Each eye of a guide robot shows a ring of sixteen bright dots. The LEDs sit on a board well behind the eye's lens, and this part brings their light to the front. Depths are from the lens's front face.

- Lens: blue, 3 mm thick, with sixteen holes of 4.4 mm evenly spaced on a 42 mm circle. A dark pupil of 26 mm fills its centre.
- Behind the lens: a round opening of 56 mm.
- The part is glued to the lens's back.
- LED board: its front is 10 mm deep, with one LED behind each hole. Leave at least 3 mm for the LEDs.
- The dots should end level with the lens and look evenly lit.
- No load except its own weight and the robot's shaking.
- Two eyes a robot make 40 a year.

Sixteen loose pegs would be slow to place and easy to lose, so they stand on one disc. The whole is printed in translucent resin, which spreads each LED's light and renders small pegs cleanly without a mould.

The pegs are 4 mm thick in 4.4 mm holes, so 0.2 mm all round lets the whole ring enter at once. They are 3 mm long, as thick as the lens, and end level with its front.

The disc is 50 mm across. That carries the 42 mm ring with 2 mm beyond each peg and passes the 56 mm opening easily. It is 3 mm thick and lies flat on the lens's back, which sets the pegs' depth. Its rear is then 6 mm deep and leaves 4 mm for the LEDs.

CAD program (build123d, mm):

```python
"""Light guide."""

from functools import cache
from build123d import *

WALL = 3  # the lens's thickness, and so the pegs' length
EYE_RING = 42
EYE_LEDS = 16


def rod(places, d, z0, z1, mode=Mode.ADD):
    """A cylinder from z0 to z1 at each place, in the part being built."""
    with Locations(*places), Locations((0, 0, (z0 + z1) / 2)):
        Cylinder(d / 2, abs(z1 - z0), mode=mode)


def ring(d, count=4, start=45, z=0):
    return [Rot(0, 0, start + 360 * k / count) * Pos(d / 2, 0, z) for k in range(count)]


ORIGIN = [Location()]


@cache
def make_light_guide():
    """Sixteen pegs lead the light of the LEDs through the blue lens. z = 0 is the lens's back, and z points to its front."""
    with BuildPart() as guide:
        rod(ORIGIN, EYE_RING + 8, -3, 0)
        rod(ring(EYE_RING, EYE_LEDS, 0), 4, 0, WALL)
    return guide.part


result = make_light_guide()
```
